A pilot climbs into a small aircraft through a gap in its clear dome, and wants a see-through door for that gap that slides round inside the dome by hand. The dome's inner face is a ball of 725.8 mm radius, with its centre 199 mm below the deck. The gap is 570 mm wide and runs from the deck up to the crown.

The door rides on two sliders, 20 degrees to each side of its middle. Their seats lie on a ball of 713.6 mm radius about the same centre, from 27 to 62 mm above the deck. Each seat has two pilot holes for 3.5 mm tapping screws, 42 mm above the deck and 1.4 degrees to each side of the slider's middle. It turns 80 degrees about the vertical axis. When it is closed, a 14 mm mast stands through the gap, 320 mm behind the axis and 105 mm to one side, and the door must not touch it anywhere in its travel. It has to be moved from inside and outside. Sun and rain; 12 a year.

To slide inside a ball-shaped dome the door must be part of a smaller ball. I form it from 3 mm cast acrylic, which is clear and stands sunlight; the finished wall is taken as 2.25 mm.

The outer radius is 716 mm, which leaves 9.8 mm to the dome, and the inner face lands on the sliders' seats with 0.15 mm to spare. It is 620 mm wide, so it laps the gap by 25 mm on each side. The lower edge is 27 mm above the deck, where the seats begin.

The inner edge is cut straight, 355 mm from the axis. That passes the mast's surface by 28 mm in the closed position, where it comes nearest. The price is that the crown stays open.

Two screw holes at each slider hold the door on. A 30 mm finger hole, 130 mm above the deck and 15 degrees off the middle, moves it from inside, or from outside through the gap, with no handle to catch on the dome. But after about 40 of the 80 degrees the hole runs behind the dome, and the gap's edge nips a finger that stands out through it by more than the 9.8 mm. From outside, the finger must leave the hole before that, and the hand pushes the door on by its trailing edge; to close it, one reaches in through the gap and draws the door by that edge only until the hole shows, after about 40 degrees, then goes on by the hole. A hand left on the edge is nipped at the gap's far side, where the door runs behind the dome again. The gap spans only 52 degrees at this height, so no hole here could stay in it for all 80, and a label has to warn of the nip. I put one on each face, 60 x 40 mm, of weatherproof cast vinyl, which follows the ball. It reads "Finger out before dome edge". Both sit at the hole's height, 21 degrees off the middle. That is the hole's trailing side as the door opens, so the outer one shows in the gap when the door is closed, and still does when the hole reaches the gap's edge. The labels only warn; both nips remain.

CAD program (build123d, mm):

```python
"""Access panel. Drawn about +x, with z = 0 at 309 mm below the deck, which is called the land here; it stops short of the mast."""

from math import asin, cos, degrees, radians, sin, sqrt
from build123d import *

HULL_R, CROWN, NOSE_R = 2250, 335, 130
LAND_R = 765
DECK_R = ((HULL_R - NOSE_R) ** 2 + (CROWN - NOSE_R) ** 2) / 2 / (CROWN - NOSE_R) + NOSE_R
LAND_Z = CROWN - DECK_R + sqrt(DECK_R ** 2 - LAND_R ** 2)
CLEAR = {3: 3.4, 4: 4.5, 5: 5.5, 6: 6.6, 8: 9, 10: 11}
DOME_R = 730
DOME_CENTRE = 110
SLIDER_R, SLIDER_WALL, SLIDER_W, SLIDER_FROM, SLIDER_H = 716, 2.25, 620, 355, 27
FINGER_AT, FINGER_D = (130, 15), 30                # height and angle of the hole by which the panel is pushed from either side
# A label on each face, 60 x 40 at the hole's height and 21 degrees, warns of the nip at the gap's edge; it is not drawn
SHOE_AT = 20
SHOE_SCREW = (1.4, 42)
CUT = Mode.SUBTRACT


def outline(points, plane=Plane.XY):
    """A sketch through points (u, v) or (u, v, corner radius)."""
    with BuildSketch(plane) as s:
        Polygon(*[p[:2] for p in points], align=None)
        for p in points:
            if len(p) == 3:
                fillet(s.vertices().sort_by_distance((p[0], p[1], 0))[0], p[2])
    return s.sketch


def dome_r(radius, h):
    """How far out the sphere of that radius lies, h above the land."""
    return sqrt(radius ** 2 - (LAND_Z + h - DOME_CENTRE) ** 2)


def on_dome(radius, h, angle):
    """A place on that sphere, z along its normal."""
    return Rot(0, 0, angle) * Pos(0, 0, DOME_CENTRE) * Rot(0, degrees(asin(dome_r(radius, h) / radius)), 0) * Pos(0, 0, radius)


def bubble(radius, rise=74):
    """The half section of a ball about the dome's centre, from its crown to past the deck, in the 2 degree steps of its turned tool."""
    arc = [(radius * sin(radians(a)), DOME_CENTRE + radius * cos(radians(a))) for a in range(0, rise + 3, 2)]
    return outline([*arc, (0, arc[-1][1])], Plane.XZ)


SLIDER_SCREWS = [s * SHOE_AT + e * SHOE_SCREW[0] for s in (1, -1) for e in (1, -1)]

with BuildPart() as p:
    revolve(bubble(SLIDER_R).rotate(Axis.Z, -90), Axis.Z, 180)
    with Locations((SLIDER_FROM, 0, LAND_Z + SLIDER_H)):
        Box(DOME_R, SLIDER_W, DOME_R, align=(Align.MIN, Align.CENTER, Align.MIN), mode=Mode.INTERSECT)
    revolve(bubble(SLIDER_R - SLIDER_WALL).rotate(Axis.Z, -90), Axis.Z, 180, mode=CUT)
    with Locations(*[on_dome(SLIDER_R, SHOE_SCREW[1], a) for a in SLIDER_SCREWS]):
        Cylinder(CLEAR[4] / 2, 20, mode=CUT)
    with Locations(on_dome(SLIDER_R, *FINGER_AT)):
        Cylinder(FINGER_D / 2, 20, mode=CUT)

result = p.part
```
